Shaft for one rotor of a toy quadcopter used outdoors, also on wet grass.

It carries a gear wheel at its lower end and a plastic rotor carrier at its upper end, and runs in two bushes between them. Heights are above the ground:

- wheel hub, acetal: z 32.3 to 36.5
- bushes, 2.0 mm bore: z 36.7 to 38.7 and z 53.9 to 55.9
- carrier: starts at z 56, with a blind bore 6 mm deep

The rotor pulls up with 0.5 N. That force must reach the wheel's hub, which runs against the lower bush. The torque from wheel to carrier peaks at 7.7 mN m, at up to 5,500 rpm. Wheel and carrier must not slip, and the end float must come out at 0.3 mm without measuring on the line. There is room below the wheel down to z 30.7. Yearly need: 240,000.

Wet grass calls for stainless steel, here 304. At 240,000 a year the shaft is cold headed from wire, which forms a 3.2 mm head with no turning waste. The head sits under the wheel and pushes the lift into its hub, so the press fit doesn't have to carry it.

The diameters step down from the head, so all parts go on from the top. The wheel's seat is 2.1 mm, the journal 1.97 mm for 0.03 mm of play in the bushes, and the carrier's neck 1.8 mm. Both seats are knurled to carry torque into plastic. At the neck, 7.7 mN m gives 16T/πd³ = 6.7 MPa, which is very little for steel.

The journal is ground for the bushes. The top end is ground too, at z 62: the carrier is pressed on until its bore bottoms there, and that sets the float.

CAD program (FreeCAD, mm):

```python
"""Rotor shaft. The head carries the lift into the wheel, the journal runs in the bushes, and the ground end stops the carrier. The seats of wheel and carrier are knurled, and drawn plain"""

import FreeCAD as App
import Part
from FreeCAD import Vector

GEAR_HUB = (32.3, 36.5)
SHAFT_D, SHAFT_SEAT_D, SHAFT_SEAT_TOP, SHAFT_HEAD_D, SHAFT_HEAD_H, SHAFT_NECK_D, SHAFT_TOP = 1.97, 2.1, GEAR_HUB[1] - 0.5, 3.2, 0.7, 1.8, 62
CARRIER_Z = 56
SHAFT_Z = GEAR_HUB[0] - SHAFT_HEAD_H
SHAFT_PROFILE = [(0, SHAFT_Z), (SHAFT_HEAD_D / 2 - 0.2, SHAFT_Z), (SHAFT_HEAD_D / 2, SHAFT_Z + 0.2), (SHAFT_HEAD_D / 2, GEAR_HUB[0]),
                 (SHAFT_SEAT_D / 2, GEAR_HUB[0]), (SHAFT_SEAT_D / 2, SHAFT_SEAT_TOP), (SHAFT_D / 2, SHAFT_SEAT_TOP), (SHAFT_D / 2, CARRIER_Z - 0.2),
                 (SHAFT_NECK_D / 2, CARRIER_Z), (SHAFT_NECK_D / 2, SHAFT_TOP - 0.4), (SHAFT_NECK_D / 2 - 0.2, SHAFT_TOP), (0, SHAFT_TOP)]

points = [Vector(x, 0, z) for x, z in SHAFT_PROFILE]
profile = Part.Face(Part.makePolygon(points + [points[0]]))
shaft = profile.revolve(Vector(0, 0, 0), Vector(0, 0, 1), 360)

result = shaft
Part.show(result)
```
